Needed: 1000 a year, two for each sideboard, one near the front and one near the back. The rail closes the space under the cabinet's bottom board and carries the two inner uprights.

Datum: floor level, middle of the cabinet's width.

- The bottom board's underside is at z = 60. It has 8 mm dowels at x = 0 and ±448, standing 19 out of it.
- The cabinet's sides have their inner faces at x = ±584, with 8 mm dowels at z = 18 and 46, also 19 out.
- The uprights stand above x = ±283. Each brings about 250 N to a rail, and up to 570 N to the front one when a child hangs on the open drawer.
- Knock-in glides with a 14 mm pad, 4 high, and a 5 x 10 mm stem meet the floor.

The floor is hard, level and mopped weekly. Shoes knock the front rail.

Each upright's load should go straight to the floor, so the glides sit directly below, at x = ±283, and the rail isn't bent. Under 570 N the glide's pad presses on the edge with about 4.3 MPa.

The rail is veneered MDF, 1168 x 56 x 16. It ends 4 mm above the floor, on the glides' pads, and so stays out of mop water.

Dowel holes are 8 wide, half the thickness, which leaves 4 mm on each side. They are 20 deep and give the 19 mm dowels a millimetre for glue. Two in each end keep the rail from turning when it is kicked. The stems' holes are 12 deep.

Every hole is in an edge or an end, so the piece is sawn and then bored in the jig, without a router set-up. One shape serves front and back.

The model, in FreeCAD:

```python
"""Plinth rail."""

import FreeCAD as App
import Part
from FreeCAD import Vector

WIDTH = 1200
BOARD = 16
PLINTH_H = 60  # from the floor
GLIDE_H = 4
STEM_D = 5
BAY = 550  # between the dividers
INSIDE = WIDTH - 2 * BOARD
DIVIDER_X = BAY / 2  # inner face
DIVIDER_MID = DIVIDER_X + BOARD / 2
DOWEL_D = 8
FACE_HOLE = 12
EDGE_HOLE = 20
PLINTH_XS, PLINTH_ZS = (-448, 0, 448), (18, 46)
BOTH = (-1, 1)

rail = Part.makeBox(
    INSIDE, BOARD, PLINTH_H - GLIDE_H, Vector(-INSIDE / 2, -BOARD / 2, GLIDE_H)
)
holes = [
    Part.makeCylinder(DOWEL_D / 2, EDGE_HOLE, Vector(x, 0, PLINTH_H), Vector(0, 0, -1))
    for x in PLINTH_XS
]
holes += [
    Part.makeCylinder(STEM_D / 2, FACE_HOLE, Vector(s * DIVIDER_MID, 0, GLIDE_H))
    for s in BOTH
]
for end in BOTH:
    holes += [
        Part.makeCylinder(
            DOWEL_D / 2, EDGE_HOLE, Vector(end * INSIDE / 2, 0, z), Vector(-end, 0, 0)
        )
        for z in PLINTH_ZS
    ]

result = rail.cut(holes)
Part.show(result)
```
